Between the bearing block of a forklift's lifting screw and the gearbox above it, a housing must hold both in line, 200 a year, indoors. Heights count from the block's top face: two bearings of 52 mm outside and 36 mm shoulder diameter end 2 mm below it in their bore and must be kept down, a 40 mm coupling turns from 14 to 76 mm with set screws in its upper hub at 64 mm, and the 80 mm square gearbox has a 60 mm pilot, 3 mm long, four M6 screws on a 90 mm circle, and a shaft shoulder that reaches 4 mm below its face. The gearbox reacts up to 18 N m and carries a motor, 6 kg together; a guard stands 42.5 mm behind the axis, and the block has room for screws at x = ±49, y = ±24.

Alignment decides this part. The bearing spigot and the gearbox pilot must share an axis, so it is milled from 6061 flat bar; a welded box would need the same machining afterwards.

It is 80 mm high, which puts the gearbox's shoulder just at the coupling's end. Below, a spigot of 51.94 mm reaches 1.8 mm into the bearings' bore and keeps down their outer rings only, through shim rings of 42 x 52 mm. A spigot of the full 2 mm would just touch them and not press: each bearing may be 0.12 mm narrower than its nominal width, which would leave the rings up to 0.24 mm of play, and a gap under 0.1 mm takes no shim. The shorter spigot leaves 0.2 to 0.44 mm. This gap is measured on each truck and filled with shims of 0.1, 0.15, 0.2 and 0.3 mm, to the next 0.05 mm above it, so that the screws press the bearings down; the housing then stands up to 0.05 mm off the block. A 46 mm bore clears the coupling by 3 mm, and a 4 mm deep recess takes the pilot.

The depth of 80 mm matches the gearbox and leaves 2.5 mm to the guard. The width is 120 mm, because the four long M6 screws must go in beside the gearbox: their 10 mm heads clear it by 4 mm. At 55 mm radius they take 18 N m with about 80 N each. A 10 mm hole from the rear, 64 mm up, lets a key reach the set screws.

The part in CadQuery (millimetres):

```python
"""Lantern."""

import math
import cadquery as cq

SERVO_750 = (80, 180, 10, 70, 90, 6, 19, 35, 6)
BEARING_D = 52
LANTERN_W, LANTERN_D, LANTERN_H, LANTERN_BORE, LANTERN_SPIGOT, GEARBOX_PILOT = 120, 80, 80, 46, 1.8, 60
SPIGOT_D = BEARING_D - 0.06
PILOT_DEEP = 4
LANTERN_THREAD = 14
SET_SCREW_WAY, SET_SCREW_Z = 10, 64  # a key reaches the coupling's upper hub here
LANTERN_HOLES = [(x, y) for x in (-49, 49) for y in (-24, 24)]
LEAD_IN = 0.5
CLEAR = {3: 3.4, 4: 4.5, 5: 5.5, 6: 6.6, 8: 9, 10: 11, 12: 13.5}


def sin(angle):
    return math.sin(math.radians(angle))


def cos(angle):
    return math.cos(math.radians(angle))


def ring(diameter, count, start=0, centre=(0, 0)):
    """Points on a bolt circle."""
    return [(centre[0] + diameter / 2 * cos(start + 360 * k / count), centre[1] + diameter / 2 * sin(start + 360 * k / count)) for k in range(count)]


def tap(d, depth):
    """Blind threads, each with its longer core hole."""
    core, core_depth = TAP_DRILL[d], depth + d * 0.6
    return (
        cq.Workplane("XZ")
        .polyline([
            (0, 0),
            (d / 2, 0),
            (d / 2, -depth),
            (core / 2, -depth),
            (core / 2, -core_depth),
            (0, -core_depth - 0.3 * core),
        ])
        .close()
        .revolve(360, (0, 0), (0, 1))
    )


TAP_DRILL = {3: 2.5, 4: 3.3, 5: 4.2, 6: 5, 8: 6.8, 10: 8.5, 12: 10.2, 16: 14}


def servo_holes(servo, centre=(0, 0)):
    return ring(servo[4], 4, 45, centre)


lantern = (
    cq.Workplane("XY")
    .box(LANTERN_W, LANTERN_D, LANTERN_H, centered=(True, True, False))
    # keeps the outer rings down, through shim rings of 0.25 to 0.45 in all
    .faces("<Z").workplane().circle(SPIGOT_D / 2).extrude(LANTERN_SPIGOT)
    .faces(">Z").workplane().hole(LANTERN_BORE)
    .faces(">Z").workplane().circle(GEARBOX_PILOT / 2).cutBlind(-PILOT_DEEP)
    # the chamfer at the mouth of the seat
    .faces(">Z").edges("%CIRCLE").chamfer(LEAD_IN)
    .faces(">Z").workplane(origin=(0, 0, LANTERN_H)).pushPoints(LANTERN_HOLES).hole(CLEAR[6])
)

thread = tap(6, LANTERN_THREAD)
for x, y in servo_holes(SERVO_750):
    lantern = lantern.cut(thread.translate((x, y, LANTERN_H)))

set_screw_way = cq.Workplane("XZ", origin=(0, 0, SET_SCREW_Z)).circle(SET_SCREW_WAY / 2).extrude(-LANTERN_D / 2)
lantern = lantern.cut(set_screw_way)

result = lantern
```
